One of two stacked arms moving a toy's pen. Datum: shoulder axis at this arm's lower face; z up, x to elbow; mm.

Shoulder, from below: 5 motor shaft to z 6, flats 3 apart from z 0; motor boss to z -2.5. Fixed 9.15 bore, z -4 to -0.6; thrust ring, 21.8 to 24.2 across, at z -0.1.

From above: the other arm's 25 hub at z 6.8, its 11.2 sleeve, down to z 4.2, its 9.15 bore ending at a shoulder at z 6.65. Its dog, a 36 degree sector 60 degrees anticlockwise of its arm, radius 8.2 to 10.5, reaches z 4.8 and must keep that arm 30-136 degrees anticlockwise of this one. A 13 mean coil of 0.55 wire spreads them with up to 17 N mm.

Elbow, x 75: a forearm turns below z -0.3 on a 6 pin, flatted by 0.6, up to z 2.2; 2.2 screw from above.

Stall 34 N mm; 24,000 yearly.

The two hubs must share a small height, so each steadies the other. Below, a 9 mm journal runs in the fixed bore. Above, a 9 mm spigot runs inside the other hub's sleeve, and the two limit how far the arm can lean. A flatted bore with a lead-in and 0.08 mm of play carries the torque; the coil holds it on one flank.

The hub's top is a 2.4 mm deep pocket for the coil, with a notch for its leg. Two stops in the pocket meet the dog. One is a full-height block. The other has a ramp, so the dog can ride over it while the coil is wound, and drops behind it.

I mould the arm in ABS. The beam is 6.2 mm deep and tapers from 10 to 8.4 mm wide, hollowed from below between cross ribs to keep walls even. At the elbow a flatted socket stops the pin turning its screw loose. The screw's head sits in a well inside a notched cup.

The part in FreeCAD (millimetres):

```python
"""Left upper arm."""

import FreeCAD as App
import Part
from FreeCAD import Vector
import math

WALL, PLATE, THIN = 2.0, 2.0, 1.2
DRAFT = 1.0
RIB_DRAFT = 0.7
PLAY = 0.2
SNUG = 0.04
SMALL, LARGE = 2.2, 2.6  # tapping screws
CLEAR = {SMALL: 2.5, LARGE: 2.9}
WELL = {SMALL: 4.8, LARGE: 5.5}
SHAFT_D = 5
SHAFT_FLATS = 3
SHAFT_L = 10
MOTOR_BOSS_D = 9
MOTOR_BOSS_H = 1.5
MOTOR_FACE = SHAFT_L + 0.6  # the two shafts stay apart even if both are 0.5 long
COIL_R = 6.5
COIL_WIRE = 0.55
LINK = 75
ARM_H, ARM_GAP, ARM_W, ARM_TIP_W, ELBOW_GAP = 6.4, 0.4, 10, 8.4, 0.3
ARM_LEVEL = ARM_H + ARM_GAP / 2
LINK_PARTING, BEAM_STEP = 1.2, 0.1
HUB_D = 25
HUB_RIM, SPRING_POCKET, FLATS_FROM, SHAFT_PLAY = 1.6, 2.4, 1.4, 0.08
HUB_JOURNAL_D, END_PLAY = MOTOR_BOSS_D, 0.1
SPREAD, DOG_ANGLE, DOG_R, DOG_ARC, DOG_BITE = (30, 136), 60, 8.2, 36, 1.6  # stops in the hubs limit the angle between the arms
STOP_W, RAMP_BITE = 3, 1
WIRE_WAY, WIRE_DEPTH, LOOP_DEPTH = 4.4, 2.7, 3.2
ARM_CELLS = 4
BALL_D, CUP_D, CUP_H, CUP_SHIFT = 15, 11.4, 9, 1.7
PIN_D, PIN_FLAT, PIN_SOCKET, PIN_SCREW_SEAT = 6, 0.6, 2.2, 3.8

AXIS = Vector(0, 0, 1)


def slope(length, angle=DRAFT):
    return abs(length) * math.tan(math.radians(angle))


def taper(d0, z0, d1, z1):
    """A cone or cylinder about z, d0 across at z0 and d1 at z1."""
    base, direction = Vector(0, 0, z0), Vector(0, 0, z1 - z0)
    if d0 == d1:
        return Part.makeCylinder(d0 / 2, abs(z1 - z0), base, direction)
    return Part.makeCone(d0 / 2, d1 / 2, abs(z1 - z0), base, direction)


def rod(d, z0, z1):
    return taper(d, z0, d, z1)


def boss(d, root, tip):
    """A drafted boss or core pin, d across at its tip."""
    return taper(d + 2 * slope(tip - root, RIB_DRAFT), root, d, tip)


def well_bore(screw, mouth, tip, floor=PLATE):
    """The inside of a screw well, with the clearance hole through its floor."""
    step = tip - math.copysign(floor, tip - mouth)
    return boss(WELL[screw], mouth, step).fuse(rod(CLEAR[screw], step, tip))


def block(x0, x1, y0, y1, z0, z1):
    return Part.makeBox(x1 - x0, y1 - y0, z1 - z0, Vector(x0, y0, z0))


def prism(x0, x1, points):
    """A profile of (y, z) points, extruded from x0 to x1."""
    corners = [Vector(x0, y, z) for y, z in points]
    return Part.Face(Part.makePolygon(corners + corners[:1])).extrude(Vector(x1 - x0, 0, 0))


def rounded(corners):
    """A closed wire through (point, radius) corners; radius 0 leaves a corner sharp."""
    spots = []
    for k, (point, r) in enumerate(corners):
        if not r:
            spots.append([point])
            continue
        back = (corners[k - 1][0] - point).normalize()
        ahead = (corners[(k + 1) % len(corners)][0] - point).normalize()
        half = back.getAngle(ahead) / 2
        reach = r / math.tan(half)
        middle = point + (back + ahead).normalize() * (r / math.sin(half) - r)
        spots.append([point + back * reach, middle, point + ahead * reach])
    edges = []
    for spot, following in zip(spots, spots[1:] + spots[:1]):
        if len(spot) == 3:
            edges.append(Part.Arc(*spot).toShape())
        edges.append(Part.makeLine(spot[-1], following[0]))
    return Part.Wire(edges)


def rib(x0, x1, y0, y1, root, tip, angle=RIB_DRAFT):
    """A rib or steel blade that narrows from its root."""
    ends = []
    for s, z in ((0, root), (slope(tip - root, angle), tip)):
        corners = [Vector(x0 + s, y0 + s, z), Vector(x1 - s, y0 + s, z), Vector(x1 - s, y1 - s, z), Vector(x0 + s, y1 - s, z)]
        ends.append(Part.makePolygon(corners + corners[:1]))
    return Part.makeLoft(ends, True, True)


def beam_section(x, width, z0, z1, parting, r0, r1):
    """A link's section at x: widest at the parting, with corners r0 at z0 and r1 at z1."""
    low, high = width / 2 - slope(parting - z0, 2), width / 2 - slope(z1 - parting, 2)
    return rounded([
        (Vector(x, -low, z0), r0),
        (Vector(x, low, z0), r0),
        (Vector(x, width / 2, parting), 0),
        (Vector(x, high, z1), r1),
        (Vector(x, -high, z1), r1),
        (Vector(x, -width / 2, parting), 0),
    ])


def cored_cells(start, end, count, mouth, floor):
    """The pockets between a link's cross ribs."""
    pitch = (end - start + THIN) / count
    return [rib(start + k * pitch, start + (k + 1) * pitch - THIN, -WIRE_WAY / 2 + 0.1, WIRE_WAY / 2 - 0.1, mouth, floor, DRAFT) for k in range(count)]


def elbow_cup():
    """The cup on the left elbow's ball, cut away on its +y side."""
    cup = taper(CUP_D, LINK_PARTING + 0.2, CUP_D - 0.3, CUP_H)
    cup = cup.cut(boss(CUP_D - 2.8, CUP_H, ARM_H - 0.6))
    cup = cup.translated(Vector(LINK + CUP_SHIFT, 0, 0))
    return cup.cut(prism(LINK - CUP_D, LINK + CUP_D, [(-1.5, CUP_H + 0.5), (3, ARM_H - 1.8), (CUP_D / 2, 0), (CUP_D, 0), (CUP_D, CUP_H + 0.5)]))


def pin_flat(play, z0, z1):
    """What the flat takes off the end of an elbow pin, so that it cannot turn its screw loose"""
    return block(PIN_D / 2 - PIN_FLAT + play, PIN_D, -PIN_D, PIN_D, z0, z1)


def hub_stops():
    """The dog's two stops in the left hub. The spring's notch backs the first; as the spring is wound, the dog rides up the second one's ramp and drops behind it"""
    floor, tip = ARM_H - SPRING_POCKET, ARM_H - DOG_BITE
    band = rod(HUB_D - HUB_RIM, floor, ARM_H).cut(boss(2 * DOG_R, ARM_H, floor))
    ramp = prism(0, HUB_D / 2, [(0, floor), (5.5, floor), (5.5, tip - 0.4), (1.5, tip + RAMP_BITE), (0, tip + RAMP_BITE)])
    stops = (block(0, HUB_D / 2, -STOP_W, 0, floor, ARM_H), ramp)
    return [stop.common(band).rotated(Vector(0, 0, 0), AXIS, DOG_ANGLE + spread + side * DOG_ARC / 2) for stop, spread, side in zip(stops, SPREAD, (-1, 1))]


def shaft_bore(mouth, top):
    """The sliding fit on the motor's shaft: round, then a lead-in to the flats. The spring keeps it on one flank"""
    d, flat = SHAFT_D + SHAFT_PLAY, (SHAFT_FLATS + SHAFT_PLAY) / 2
    half = [(flat, top), (flat, FLATS_FROM), (flat + 1.3, FLATS_FROM - 1.1), (flat + 1.3, mouth)]
    bore = prism(-d, d, half + [(-y, z) for y, z in reversed(half)])
    return bore.common(taper(d + 0.5, mouth, d, FLATS_FROM).fuse(rod(d, FLATS_FROM, top)))


def nose(d, root, tip):
    """A drafted journal or spigot with its lead-in."""
    end = tip - math.copysign(0.3, tip - root)
    return boss(d, root, end).fuse(taper(d, end, d - 0.6, tip))


hub_r, ball_r, spring_floor = HUB_D / 2, BALL_D / 2, ARM_H - SPRING_POCKET
journal, thrust = ARM_LEVEL - MOTOR_FACE + MOTOR_BOSS_H + PLAY, PLAY / 2 - ELBOW_GAP
shoulder = ARM_LEVEL - END_PLAY / 2
elbow = Vector(LINK, 0, 0)

arm = Part.makeLoft([beam_section(x, w, BEAM_STEP, ARM_H - BEAM_STEP, LINK_PARTING, 0.9, 2.8) for x, w in ((hub_r - 3, ARM_W), (LINK - 3, ARM_TIP_W))], True, True)
hub = rounded([
    (Vector(0, 0, 0), 0),
    (Vector(hub_r - 0.05, 0, 0), 0.6),
    (Vector(hub_r, 0, LINK_PARTING), 0),
    (Vector(hub_r - slope(ARM_H), 0, ARM_H), 0.6),
    (Vector(0, 0, ARM_H), 0),
])
arm = arm.fuse(Part.Face(hub).revolve(Vector(0, 0, 0), AXIS, 360))

# The ball at the elbow
equator, crown = Vector(LINK + ball_r, 0, LINK_PARTING), Vector(LINK + 1.7, 0, ARM_H + 0.3)
chord = crown - equator
sagitta = 6 - math.sqrt(6 ** 2 - (chord.Length / 2) ** 2)
bulge = (equator + crown) * 0.5 + Vector(chord.z, 0, -chord.x).normalize() * sagitta
ball = Part.Wire([
    *Part.makePolygon([Vector(LINK, 0, ARM_H + 0.3), elbow, Vector(LINK + ball_r - 0.5, 0, 0), equator]).Edges,
    Part.Arc(equator, bulge, crown).toShape(),
    Part.makeLine(crown, Vector(LINK, 0, ARM_H + 0.3)),
])
arm = arm.fuse(Part.Face(ball).revolve(elbow, AXIS, 360))
arm = arm.fuse(elbow_cup()).removeSplitter()

# Coring below, the spring's pocket above, and the notch for the spring's leg
arm = arm.cut(boss(HUB_D - 2 * HUB_RIM, 0, WIRE_DEPTH))
arm = arm.cut(boss(HUB_D - 2 * HUB_RIM, ARM_H, spring_floor))
for x in (COIL_R - COIL_WIRE / 2 - 0.62, COIL_R + COIL_WIRE / 2 + 0.85):
    arm = arm.fuse(block(x - 0.6, x + 0.6, 6, hub_r, spring_floor, ARM_H - 0.1).common(rod(HUB_D - HUB_RIM, 0, ARM_H)))

# Ribbed coring of the beam. Its WIRE sizes are those of the other arm, which carries a lead; this one carries none
arm = arm.cut(rib(hub_r - 3, LINK - 4, -WIRE_WAY / 2, WIRE_WAY / 2, 0, WIRE_DEPTH))
for cell in cored_cells(hub_r + 1.5, LINK - ball_r - 1, ARM_CELLS, WIRE_DEPTH, ARM_H - WALL):
    arm = arm.cut(cell)

# Coring round the elbow pin, the pin's keyed socket and the well of its screw
arm = arm.cut(boss(BALL_D - 3, 0, LOOP_DEPTH).translated(elbow))
arm = arm.fuse(boss(PIN_D + 2, LOOP_DEPTH, thrust).translated(elbow))
socket = rod(PIN_D + PLAY / 2, thrust, PIN_SOCKET).cut(pin_flat(SNUG, thrust, PIN_SOCKET))
arm = arm.cut(socket.translated(elbow))
arm = arm.cut(well_bore(SMALL, CUP_H, PIN_SOCKET, PIN_SCREW_SEAT - PIN_SOCKET).translated(elbow))

# The journal in the fixed bore. The left hub's spigot runs in the right hub's sleeve, so the pair lies between two bearings
arm = arm.fuse(nose(HUB_JOURNAL_D, WIRE_DEPTH, journal))
for part in (nose(HUB_JOURNAL_D, spring_floor, shoulder), *hub_stops()):
    arm = arm.fuse(part)
arm = arm.removeSplitter()
arm = arm.cut(shaft_bore(journal, shoulder))

result = arm.removeSplitter()
Part.show(result)
```
